Job: hang one corner of a drone's spray tank on a landing leg. Each craft has four corners, left and right, front and rear, and one design should serve them all; 8,000 a year.

Datum: the leg's axis as z, x pointing away from the tank. The leg is a smooth 20 mm tube without holes, and it may not be drilled. The tank offers a steel M6 thread whose face is at x = -21, with its axis along x and 18 mm to one side of the leg's axis. The M6 x 45 screw goes in from the outside, and 9 to 13 mm of it should enter the tank.

At full thrust a full tank pulls with 140 N along the leg. Pesticide runs over the joint, and the tank comes off now and then for cleaning.

Since the leg can't be drilled, the bracket grips it. It is a slit band with a 3 mm wall, 28 mm high, closed by two M3 screws 16 mm apart. The height matters because the load sits 21 mm inboard and 18 mm aside, 28 mm off the leg's axis: 140 N x 28 mm = 3.9 N m tries to tip the band.

A round lug beside the band carries the M6 screw. It runs from x = -21 to 13, so 11 mm of the screw enters the tank. The lug widens to 15 mm where it meets the steel face. Two 3 mm webs tie it to the band.

The piece is the same above and below its middle plane, so turned over it fits the opposite-hand corners. I mould it in PA6-GF30. Two side pins form the long bolt hole; the pinch-screw holes are drilled.

CAD program (FreeCAD, mm):

```python
"""Tank bracket."""

import math
import FreeCAD as App
import Part
from FreeCAD import Vector

CLEAR = {3: 3.4, 4: 4.5, 5: 5.5, 6: 6.6}  # ISO 273 medium
DRAFT = 1
LEG_D = 20
BAND_D, EAR_X, EAR_HALF, SLIT = 26, 17.5, 4, 1.6
BRACKET_H = 28
BRACKET_PINCH = 8
BRACKET_LUG_Y = 18
BRACKET_LUG = (-21, 13)

ORIGIN = Vector(0, 0, 0)
X = Vector(1, 0, 0)
Y = Vector(0, 1, 0)
Z = Vector(0, 0, 1)


def prism(points, along):
    """A polygon extruded along a vector."""
    return Part.Face(Part.makePolygon([*points, points[0]])).extrude(along)


def turned(profile, y):
    """A solid of revolution about X from (radius, place along the axis) points."""
    points = [Vector(x, y, r) for r, x in profile]
    face = Part.Face(Part.makePolygon([*points, points[0]]))
    return face.revolve(Vector(0, y, 0), X, 360)


def drafted(x0, x1, y0, y1, half, draft=DRAFT):
    """A rectangle raised from its parting plane, with draft on all four sides."""
    d = half * math.tan(math.radians(draft))
    wedge = Part.makeWedge(x0, 0, -y1, -y1 + d, x0 + d,
                           x1, half, -y0, -y0 - d, x1 - d)
    return wedge.rotated(ORIGIN, X, 90)


def pinch_hole(z, x=EAR_X, half=EAR_HALF):
    return Part.makeCylinder(CLEAR[3] / 2, 2 * half + 3, Vector(x, -half - 1, z), Y)


def half_band(half, draft):
    """The upper half of a slit band round a leg, with two ears for its pinch screws."""
    d = half * math.tan(math.radians(draft))
    radius = BAND_D / 2

    # the ears meet the round of the band at (corner_x, +-EAR_HALF)
    corner_x = math.sqrt(radius ** 2 - EAR_HALF ** 2)
    angle = math.degrees(math.asin(EAR_HALF / radius))
    ring = Part.makeCone(radius, radius - d, half, ORIGIN, Z, 360 - 2 * angle)
    ring = ring.rotated(ORIGIN, Z, angle)

    # the draft rounds the inside corners with slim cones
    root = prism([ORIGIN, Vector(corner_x, -EAR_HALF, 0), Vector(corner_x, EAR_HALF, 0)],
                 Vector(0, 0, half))
    for y in (-EAR_HALF, EAR_HALF):
        root = root.cut(Part.makeCone(0, d, half, Vector(corner_x, y, 0), Z))

    ears = drafted(0, EAR_X + 5, -EAR_HALF, EAR_HALF, half, draft)
    ears = ears.common(Part.makeBox(30, 30, half + 2, Vector(corner_x, -15, -1)))

    solid = ring.multiFuse([root, ears]).removeSplitter()
    solid = solid.cut(Part.makeCone(LEG_D / 2, LEG_D / 2 + d, half))
    slit = prism([Vector(0, -SLIT / 2, 0), Vector(0, SLIT / 2, 0),
                  Vector(0, SLIT / 2 + d, half), Vector(0, -SLIT / 2 - d, half)],
                 Vector(30, 0, 0))
    return solid.cut(slit)


BRACKET_HOLES = [pinch_hole(-BRACKET_PINCH), pinch_hole(BRACKET_PINCH)]

inner, outer = BRACKET_LUG
upper = half_band(BRACKET_H / 2, 0.6)
for x in (-9, 6):  # webs to the lug
    upper = upper.fuse(drafted(x, x + 3, 9.5, BRACKET_LUG_Y, 6)).removeSplitter()
bracket = upper.fuse(upper.mirror(ORIGIN, Z)).removeSplitter()

lug = turned([(0, inner), (7.5, inner), (7.5, inner + 3), (6.5, inner + 5), (6.5, outer), (0, outer)],
             BRACKET_LUG_Y)
lug_bore = turned([(0, inner), (CLEAR[6] / 2 + 0.2, inner), (CLEAR[6] / 2, -4),
                   (CLEAR[6] / 2 + 0.2, outer), (0, outer)], BRACKET_LUG_Y)
bracket = bracket.fuse(lug).removeSplitter()
bracket = bracket.cut(lug_bore)

for hole in BRACKET_HOLES:
    bracket = bracket.cut(hole)

result = bracket.removeSplitter()
Part.show(result)
```
